- A lift rod, 16 mm in diameter, passes down through a 19 mm hole in the floor of a wet chamber. Spilt drinks must not follow it to the drive below.
- Datum: the floor's upper face, on the rod's axis. The floor is stainless sheet, 1.5 mm, and the joint to it must be tight.
- Liquid can stand 9 mm deep before it runs over the chamber's front sill.
- A food-grade wiper seals the rod: 22 mm outside, 4 mm high, pressed in from above.
- At the bottom of its travel the lift's platform, 104 mm across, lands on this part with up to 85 N. It may stand 15 mm high at most, so that the cup stays low in the opening.
- Coffee, milk, cleaning agents.
- 150 a year.

Liquid reaches 9 mm, so the rod needs a dam higher than that. I make the part 12 mm high, which leaves 3 mm above the sill and stays inside the 15 mm limit.

It is a plain ring turned from stainless steel 304 bar, which welds to the floor and stands the cleaning agents. The bore is 19 mm, like the floor's hole, so the 16 mm rod has 1.5 mm all round and touches only the wiper.

The wiper sits in a 22 mm counterbore 4.5 mm deep. The top 0.5 mm is a lead-in for pressing it in, and the step below stops it. Its top therefore lies 0.5 mm under the rim, out of the platform's way.

The outside is 30 mm, which leaves a 4 mm wall around the wiper. The flat top between 23 and 29 mm is the lift's stop: 85 N on 245 mm² is 0.35 MPa.

The model, in FreeCAD:

```python
"""Rod collar. Stands higher than the sill, holds the wiper, and stops the lift."""

import FreeCAD as App
import Part
from FreeCAD import Vector

LEAD_IN = 0.5


def turned(profile):
    """Revolves a profile of (diameter, z) about the z axis."""
    points = [Vector(d / 2, 0, z) for d, z in profile]
    face = Part.Face(Part.makePolygon(points + points[:1]))
    return face.revolve(Vector(0, 0, 0), Vector(0, 0, 1), 360)


COLLAR_D, COLLAR_H, WIPER_D, WIPER_H = 30, 12, 22, 4
LIFT_ROD_D = 16
ROD_HOLE = LIFT_ROD_D + 3
WIPER_Z = COLLAR_H - LEAD_IN - WIPER_H
COLLAR_PROFILE = [(ROD_HOLE, 0), (COLLAR_D, 0), (COLLAR_D, COLLAR_H - LEAD_IN), (COLLAR_D - 1, COLLAR_H), (WIPER_D + 1, COLLAR_H), (WIPER_D, COLLAR_H - LEAD_IN), (WIPER_D, WIPER_Z), (ROD_HOLE, WIPER_Z)]

result = turned(COLLAR_PROFILE)
Part.show(result)
```
